A control pack rides on the thorax of a live cockroach, and this part holds the two together. Measured from the crown of the pack's underside, that underside is a hollow of 13 mm radius running along the body, 21.9 mm long and about 10.5 mm across; the insect's sanded back lies 1 mm below it, arched to about 12 mm radius, with steps of about 0.4 mm where its plates overlap. The thorax ends 17.1 mm behind the hollow's front end; there the abdomen begins, which moves against the thorax as the insect breathes and bends. Pack and payload together weigh up to 15 g and may hang at any angle on dry rubble, the pack is held in tweezers whenever its plug is worked, and 100 are needed a year.

The joint has to stick to nylon on one side and cuticle on the other, and follow a back that isn't smooth. Double-sided foam tape does both without a liquid glue near the insect. I make it 1 mm thick to fill the gap, and the foam gives way over the 0.4 mm steps, where a hard adhesive film would touch only the high spots.

The pad is 16 mm long and spans 48 degrees of arc, which nearly fills the hollow's width. On the insect's side that is 16 x 10 mm, or 160 mm². 15 g is 0.15 N, so the mean stress is 0.94 kPa, and peel at the ends matters more than strength.

The abdomen sets the length. The pad starts flush with the hollow's front end, so at 20 mm its last 2.9 mm would stick to the abdomen, which would be held back and would work that end loose. At 16 mm it ends on the thorax, with 1.1 mm left for placing it by hand.

The tape is cut flat by laser as a plain rectangle, 16 x 10.5 mm, and curved as it is pressed into the hollow, so it needs no tool.

The model, in CadQuery:

```python
"""Mounting pad. Its crown lies at z = 0."""

import math

import cadquery as cq

KEEL_L = 20  # the hollow's front end lies at half of this, toward -x
PAD_L = 16  # from that end; the abdomen, which moves, begins at 17.1
PAD_T = 1
PAD_R = 12
PAD_ARC = 48

outer_r = PAD_R + PAD_T
s = math.sin(math.radians(PAD_ARC / 2))
c = math.cos(math.radians(PAD_ARC / 2))

result = (
    cq.Workplane("YZ", origin=(-KEEL_L / 2, 0, -outer_r))
    .moveTo(-PAD_R * s, PAD_R * c)
    .threePointArc((0, PAD_R), (PAD_R * s, PAD_R * c))
    .lineTo(outer_r * s, outer_r * c)
    .threePointArc((0, outer_r), (-outer_r * s, outer_r * c))
    .close()
    .extrude(PAD_L)
)
```
